When a robot's waist overruns, a steel dog on the turntable pushes this part along a fixed 31.9 mm bar, against a tube that folds at 80 kN; it must work in both directions, and 300 are needed a year. The bar's axis lies 362 mm from the waist axis, square to the radius and 34 mm above a machined rail; the tubes round it, 45 mm inside and 50 outside, end 45 mm apart. The dog, 34 mm wide, sweeps between radii of 286 and 334 mm from 12 mm below the bar's axis upward, must be free to swing 175° each way from the point opposite, and leaves room up to 28 mm above the bar's axis, where the heads of its screws pass; dust and spatter reach the place.

The part is a tee: a body that rides on the bar, and a tongue that reaches inward into the dog's path.

At 175° the dog's side comes within 10.6 mm of the middle plane, so the tongue may be at most 21 mm thick. I make it 18. It reaches in to a radius of 316 mm and overlaps the dog by 18 mm. The dog's side still stands askew when the tube starts to fold, so the 80 kN can act at the tip, 22 mm from the root. There a section 60 mm high and 18 thick sees some 540 MPa in bending, or about 620 with torsion.

The contact is up to 46 mm inward of the bar, so the slide also tries to twist on it. The 45 mm long bore resists that, and the flat underside, 34 mm below the bore's axis, sits on the rail and keeps the tongue from tipping.

Mild steel would yield here. The part is sawn from heat-treated 42CrMo4 flat bar, drilled 32 mm, and milled at two shoulders, then blackened.

CAD program (CadQuery, mm):

```python
"""Stop slide, drawn lying down: x points up, y along the bar and z inward to the waist axis.

The underside is at x = -30, and the bar's axis at x = 4, z = 26.
"""

import cadquery as cq

BOX_TOP = 186
STOP_Z = 224
STOP_GUIDE = 32
STOP_HEIGHT = STOP_Z - (BOX_TOP + 4)
SLIDE, SLIDE_TONGUE, SLIDE_BORE_Z = (60, 45, 72), (18, 22), 26  # a tee, whose side rides on the base's rail
SLIDE_BORE_X = STOP_HEIGHT - SLIDE[0] / 2

shoulder = SLIDE[2] - SLIDE_TONGUE[1]
bar_hole = (
    cq.Workplane("XZ", origin=(SLIDE_BORE_X, 0, SLIDE_BORE_Z))
    .circle(STOP_GUIDE / 2)
    .extrude(SLIDE[1], both=True)
)

result = (
    cq.Workplane("XY")
    .rect(SLIDE[0], SLIDE[1])
    .extrude(shoulder)
    .union(
        cq.Workplane("XY")
        .rect(SLIDE[0], SLIDE_TONGUE[0])
        .extrude(SLIDE[2])
    )
    .cut(bar_hole)
)
```
